- A servo inside a drone's wing is screwed to a 3 mm aluminium tray. This part holds the tray's outboard edge.
- Datum: the servo's output axis, x aft.
- The tray's edge touches the part from x = -30.5 to 46.5.
- The aileron's spar stands at x = 46.5, and a foam web's rear face at x = -39.9. Both run up to the part.
- Between the wing's skins there are about 31 mm at the front end and 15.5 mm at the rear, less the skins' own 1.1 mm each.
- Worst load: the servo's stall, 1.2 N·m, which is 75 N at its 16 mm arm.
- It is closed in for good when the skins go on. 300 a year.

The tray needs a wall to be bonded to, and the skins are too thin for that. I make the wall a short rib from 3 mm plywood, cut by laser.

It runs from the aileron's spar forward to the foam web, 86 mm in all, so both ends are located fore and aft without a jig. Nothing sets its place along the wing, so that is marked on the spar first: the face toward the tray stands 140 mm from the spar's inboard end. Its edges follow the inside of the wing, from about 28 mm tall in front to 13 mm at the rear, with a thin glue line to the skins.

The tray's edge gives a bond of 77 × 3 mm. If the rib took the whole stall load alone, 75 N and 1.2 N·m would make about 0.7 MPa of shear there. The pushrod also pulls 48.6 mm inboard of that edge: 75 N × 48.6 mm is 3.6 N·m, which over 3 × 77² / 6 = 2965 mm³ adds about 1.2 MPa of tension at one end. Wood bears about 2 MPa or more across its grain, so the bond holds, though not by a wide margin; the tray's rear edge, bonded to the aileron's spar, takes a share. The rib has no windows: it is small, and they would save almost nothing.

The part in OpenSCAD (millimetres):

```openscad
// Aileron servo rib.

$fn = 96;

SKIN = 1.1;
WEB = 6;
GLUE = 0.18;
PLAY = 0.1;
PLY = 3;
EDGE = 1.3;  // half the thickness of a trailing edge
ROOT_CHORD = 347;  // NACA 4412
TIP_CHORD = 240;
THICK = 0.12;
CAMBER = 0.04;
PANEL = 953;
TIP_SWEEP = 32;
MIDDLE_WEB = 0.52;  // share of the chord
AILERON_CHORD = 48;
AILERON_LINK = 430;
HINGE_GAP = 0.5;
LINK_BASE = 50;
SERVO_Y = 2.5;
SERVO_Z = 6;
SERVO_HIGH = 35;  // the servo's height along its shaft
TRAY_RIM = 8;

// ribs and spars keep this far from the outside, and end short of the trailing edge
ROOM = SKIN + GLUE;
LAST = 0.96;
BED = 0.25;  // lifts the flat underside further, for a thicker bond line
COUNT = 100;

START = -15 - ROOM;  // the wing panel runs on past both ends
END = PANEL + 35 + 15 + ROOM;

TO_HINGE_SPAR = LINK_BASE - HINGE_GAP - PLY;
RIB_Y = SERVO_Y + SERVO_HIGH + TRAY_RIM + PLY / 2;  // the rib's middle plane, from the servo's axis

function chord_at(y) = ROOT_CHORD + (TIP_CHORD - ROOT_CHORD) * y / PANEL;

// Where a line at a share of the panel's chord crosses the station y.
function web_x(share, y) = TIP_SWEEP * y / PANEL + share * chord_at(y);

// A point of the NACA section: u runs from -1 along the underside to the nose at 0, and back over the top to 1.
function foil_point(chord, u) =
    let (
        s = LAST * (1 - cos(90 * u)),
        half = 5 * THICK * chord * (0.2969 * sqrt(s) - 0.126 * s - 0.3516 * pow(s, 2)
            + 0.2843 * pow(s, 3) - 0.1036 * pow(s, 4)) + EDGE * s,
        arch = CAMBER * chord * (1 - pow((s - 0.4) / (s < 0.4 ? 0.4 : 0.6), 2))
    )
    [s * chord, arch + sign(u) * half];

// The same point moved inward, in the wing panel at the station y.
function room_point(y, u) =
    let (
        chord = chord_at(y),
        step = foil_point(chord, u + 1e-4) - foil_point(chord, u - 1e-4),
        along = step / norm(step),
        wall = ROOM + (u < 0 ? BED * min(1, pow(2 * u, 2)) : 0),
        p = foil_point(chord, u) + [along[1], -along[0]] * wall
    )
    [p[0] + TIP_SWEEP * y / PANEL, y, p[1]];

// The servo's frame is square to the swept hinge.
hinge_x = web_x(1, AILERON_LINK) - AILERON_CHORD;
sweep = atan((TIP_CHORD - ROOT_CHORD + TIP_SWEEP) / PANEL);

function in_servo(p) =
    let (dx = p[0] - hinge_x, dy = p[1] - AILERON_LINK)
    [
        dx * cos(sweep) - dy * sin(sweep) + LINK_BASE,
        dx * sin(sweep) + dy * cos(sweep),
        p[2] - SERVO_Z
    ];

// Where the line from a to b crosses the plane at y.
function crossing(a, b, y) = a + (b - a) * (y - a[1]) / (b[1] - a[1]);

// It reaches forward to the middle web.
centre_x = hinge_x - LINK_BASE * cos(sweep) + RIB_Y * sin(sweep);
centre_y = AILERON_LINK + LINK_BASE * sin(sweep) + RIB_Y * cos(sweep);
reach = centre_x - web_x(MIDDLE_WEB, centre_y) - WEB / 2 - PLAY;

// The smaller of the two outlines that the rib's faces cut from the room inside the wing.
module wing_slice() {
    polygon([
        for (k = [-COUNT : COUNT])
            let (p = crossing(
                in_servo(room_point(START, k / COUNT)),
                in_servo(room_point(END, k / COUNT)),
                RIB_Y + PLY / 2
            ))
            [p[0], p[2]]
    ]);
}

// The rib beside the servo, about the servo's axis.
translate([0, 0, -PLY / 2])
    linear_extrude(height = PLY)
        intersection() {
            wing_slice();
            translate([-reach, -30])
                square([reach + TO_HINGE_SPAR, 70]);
        }
```
